- Joins a two-jaw gripper to a robot's tool face and houses the rotary union between them.
- Tool face, ISO 9409-1-50-4-M6: 63 mm across; recess 31.5 mm, 6 deep; four M6 threads on a 50 mm circle at 45 degrees; a 6 mm dowel on that circle at 0 degrees, standing 6 mm proud.
- Gripper: body 24 mm (x) by 76 mm (y); two M4 threads, 10 deep, at y = ±22; air port in the middle.
- The union screws into that port. Its body is 22 mm in diameter and ends 28 mm from the gripper; a 14 mm stem goes on into the tool face.
- Gripper and blank: 2 kg, centre up to 100 mm out, at up to 4 g.
- Oil mist; 40 a year.

The union sets the length: 28 mm between the faces, with a 24 mm bore that leaves 1 mm round its body. All main surfaces are round, so the piece is turned from aluminium bar and drilled from both sides.

A spigot of 31.46 mm, 4 mm long, centres it in the recess without touching the floor. A 6 mm hole takes the dowel.

The gripper is screwed on first, from the robot's side, with M4 heads sunk 21 mm. The M6 heads then go in from the gripper's side, 22.5 mm deep. Their 11 mm pockets just miss the 24 mm body, so a key passes beside it. They leave 1 mm of wall to the outside, which carries nothing.

The load gives 2 x 9.81 x 4 x 0.1 = 8 Nm. About the gripper's narrow edge that is 8 / 0.012 / 2 = 330 N on each M4 screw, which is little.

The model, in CadQuery:

```python
"""Gripper adapter."""

import cadquery as cq

TOOL_FLANGE = dict(d=63, pcd=50, screw=6, dowel=6, recess=31.5)  # ISO 9409-1-50-4-M6
GRIPPER = dict(adapter=28, spigot=4, bore=24, screws=[(0, -22), (0, 22)], screw=4, sink=21, flange_sink=22.5)
CLEAR = {3: 3.4, 4: 4.5, 5: 5.5, 6: 6.6, 8: 9, 10: 11, 12: 13.5, 16: 17.5}
SINK = {3: 6.5, 4: 8, 5: 9.5, 6: 11, 8: 14.5, 10: 17.5, 12: 20}


def tube_profile(bore, d, low, top, edge=0.5):
    return [(bore / 2, low), (d / 2 - edge, low), (d / 2, low + edge), (d / 2, top - edge), (d / 2 - edge, top), (bore / 2, top)]


f, g, spigot = TOOL_FLANGE, GRIPPER, TOOL_FLANGE["recess"] / 2 - 0.02
top = cq.Workplane("XY", origin=(0, 0, g["adapter"]))
underside = cq.Workplane(cq.Plane(origin=(0, 0, 0), xDir=(1, 0, 0), normal=(0, 0, -1)))

result = (
    cq.Workplane("XZ")
    .polyline([
        (g["bore"] / 2, -g["spigot"]),
        (spigot - 0.5, -g["spigot"]),
        (spigot, 0.5 - g["spigot"]),
        (spigot, 0),
        *tube_profile(g["bore"], f["d"], 0, g["adapter"])[1:],
    ])
    .close()
    .revolve(360, (0, 0, 0), (0, 1, 0))
    .copyWorkplane(top)
    .polarArray(f["pcd"] / 2, 45, 360, 4)
    .cboreHole(CLEAR[f["screw"]], SINK[f["screw"]], g["flange_sink"])
    .copyWorkplane(top)
    .pushPoints([(f["pcd"] / 2, 0)])
    .hole(f["dowel"])
    .copyWorkplane(underside)
    .pushPoints(g["screws"])
    .cboreHole(CLEAR[g["screw"]], SINK[g["screw"]], g["sink"])
)
```
